This piece closes a mains outlet from behind and carries its three contacts, which pass on up to 60 N when a plug goes in; 24,000 a year. The outlet's body offers a rebate 17.8 x 25.8 mm and 2 mm deep, behind it a lead-in 18.4 x 26.4 mm and 0.5 mm deep that centres the cover before it is fixed, and three chambers, 7.8 x 11.8 mm, centred at (-4.5, -6.5), (-4.5, 6.5) and (4.5, 0) from the rebate's centre. The contacts stand 2 mm ahead of the rebate's floor; each is a U, 4 mm wide inside and 6.5 high, centred at x -4 or 4 on its chamber's y, with a 6.3 x 0.8 mm tab running out to the rear at x -6.4 or 6.4. Between poles the surface path must be at least 4 mm, and the material must be self-extinguishing.

Surface path shapes the front. Three spigots, 2 mm high, enter the chambers, so a leak has to go down one, across the 1.2 mm wall and up the next: 5.2 mm at least. The contacts stand on these spigots.

On each spigot two ribs, 3.9 mm wide and 6 high, fit inside the contact's U and keep it in line with its blade. Slots of 1 x 6.5 mm let the tabs through.

I mould it in PA6 V0, so that it welds to a body of the same plastic. The plate is 0.15 mm oversize all round, and ultrasound melts that into a shear joint 2 mm deep. With about 84 mm of edge, 60 N loads the weld with 0.4 MPa. Pockets from the rear leave 1.4 mm under the spigots, which would otherwise be 4 mm thick and sink. The gate is at the rear face, out of sight.

CAD program (CadQuery, mm):

```python
"""Outlet cover. Carries the three contacts, which stand on z = 0, and shuts the frame from behind"""

import math

import cadquery as cq

POLE_PITCH = 13
EARTH_OFF = 8
POLES = {"L": (-EARTH_OFF / 2, -POLE_PITCH / 2, -1), "N": (-EARTH_OFF / 2, POLE_PITCH / 2, -1),
         "E": (EARTH_OFF / 2, 0, 1)}  # x, y and the direction in x that points away from the middle
DRAFT = 0.5
FLOOR_T = 1.4
CHAMBER, CHAMBER_R, CHAMBER_OFF = (7.8, 11.8), 1.2, 0.5
REBATE = (17.8, 25.8)
REBATE_R = 1.7
COVER_T = 2
SHEAR = 0.3
SPIGOT_H, SPIGOT_PLAY, SPIGOT_CORING = 2, 0.15, (3, 9)  # the spigots enter the chambers, so creepage between poles is over 5
GUIDE, GUIDE_H, GUIDE_Y = (3.9, 1.2), 6, 2  # two ribs inside each contact's U keep it in line with its blade
TAB_X = 2.4  # middle of each side of the U, from the blade
TAB_SLOT = (1, 6.5)


def at_poles(off):
    """Points at a distance outwards from each pole"""
    return [(x + out * off, y) for x, y, out in POLES.values()]


def rounded(size, r, grow=0):
    """Rounded rectangle, grown by an amount on every side"""
    return cq.Sketch().rect(size[0] + 2 * grow, size[1] + 2 * grow).vertices().fillet(r + grow)


back = cq.Workplane("XY", origin=(0, 0, -SPIGOT_H - COVER_T))

cover = back.placeSketch(rounded(REBATE, REBATE_R, SHEAR / 2)).extrude(COVER_T)

spigots = (
    cq.Workplane("XY", origin=(0, 0, -SPIGOT_H))
    .pushPoints(at_poles(CHAMBER_OFF))
    .placeSketch(rounded(CHAMBER, CHAMBER_R, -SPIGOT_PLAY))
    .extrude(SPIGOT_H, taper=2)
)

guides = (
    cq.Workplane("XY")
    .pushPoints([(x, y + dy) for x, y in at_poles(0) for dy in (-GUIDE_Y, GUIDE_Y)])
    .rect(*GUIDE)
    .extrude(GUIDE_H, taper=DRAFT)
)

# slots for the tabs, widest at the back
slot_h = SPIGOT_H + COVER_T
slot_grow = 2 * slot_h * math.tan(math.radians(DRAFT))
slots = (
    back.pushPoints(at_poles(TAB_X))
    .rect(TAB_SLOT[0] + slot_grow, TAB_SLOT[1] + slot_grow)
    .extrude(slot_h, taper=DRAFT)
)

corings = (
    back.pushPoints(at_poles(-CHAMBER_OFF))
    .placeSketch(rounded(SPIGOT_CORING, 0.8))
    .extrude(SPIGOT_H + COVER_T - FLOOR_T, taper=2)
)

result = (
    cover.union(spigots)
    .union(guides)
    .faces(">Z").edges("|Y").chamfer(0.5)
    .cut(slots)
    .cut(corings)
)
```
